Background: the coil spring on a cart's damper needs an adjustable upper seat, so that the preload can be matched to the cart's empty weight.

Requirements:
- It runs on the damper body's M22 × 1 outside thread. Taking the spring's upper end as datum, 31 mm of thread lie above it and 14 mm below.
- The spring is 32 mm outside and 24 mm inside, with a rate of 20 N/mm. It pushes with 70 N as set and 570 N at full stroke.
- Preload is adjusted with the strut in place, reached from one side only, and the setting must survive vibration.
- The nearest neighbour stands 25 mm from the damper's axis.
- Dry indoor use; 800 pieces a year.

Everything here is round about the damper's thread, so the collar is turned from 6061-T6 bar and powder coated with its thread masked.

The flange is 36 mm across and covers the 32 mm spring, yet stays 7 mm clear of the nearest neighbour. A 27 mm neck on the side away from the spring brings the thread to 16 mm long, so that the collar sits square under an uneven spring end.

There is no room to swing a spanner round it. Seven blind holes of 3.2 mm in the rim take a 3 mm pin instead, and the collar is turned in steps; one full turn changes the preload by 20 N. The holes are 4.5 mm deep in a 7 mm wall, so they never reach the thread. The flange's 6 mm leaves 1.4 mm on each side of them.

The eighth hole is M3 and goes through to the thread. A nylon-tipped set screw in it locks the collar without bruising the damper.

The part in FreeCAD (millimetres):

```python
"""Spring collar."""

import math

import FreeCAD as App
import Part
from FreeCAD import Vector

DAMPER_D = 22
COLLAR_D, COLLAR_T, COLLAR_NECK_D, COLLAR_L = 36, 6, 27, 16
COLLAR_HOLES = 8
TOMMY_D = 3.2
TOMMY_DEPTH = 4.5


def turned(profile):
    """Revolves a half section of (diameter, z) about z."""
    points = [Vector(d / 2, 0, z) for d, z in profile]
    section = Part.Face(Part.makePolygon(points + points[:1]))
    return section.revolve(Vector(0, 0, 0), Vector(0, 0, 1), 360)


def drilled(d, depth, outward):
    """Cutter for a radial hole, standing 1 mm proud of the rim."""
    bottom = outward * (COLLAR_D / 2 - depth) + Vector(0, 0, COLLAR_T / 2)
    return Part.makeCylinder(d / 2, depth + 1, bottom, outward)


# Outward directions of the holes, the first towards -y
COLLAR_RIM = [App.Rotation(Vector(0, 0, 1), 360 * k / COLLAR_HOLES).multVec(Vector(0, -1, 0)) for k in range(COLLAR_HOLES)]

part = turned([(DAMPER_D, 0), (COLLAR_D - 1, 0), (COLLAR_D, 0.5), (COLLAR_D, COLLAR_T - 0.5), (COLLAR_D - 1, COLLAR_T), (COLLAR_NECK_D, COLLAR_T),
               (COLLAR_NECK_D, COLLAR_L - 0.5), (COLLAR_NECK_D - 1, COLLAR_L), (DAMPER_D, COLLAR_L)])
part = part.cut(drilled(3, COLLAR_D / 2, COLLAR_RIM[0]))
for outward in COLLAR_RIM[1:]:
    part = part.cut(drilled(TOMMY_D, TOMMY_DEPTH, outward))

result = part
Part.show(result)
```
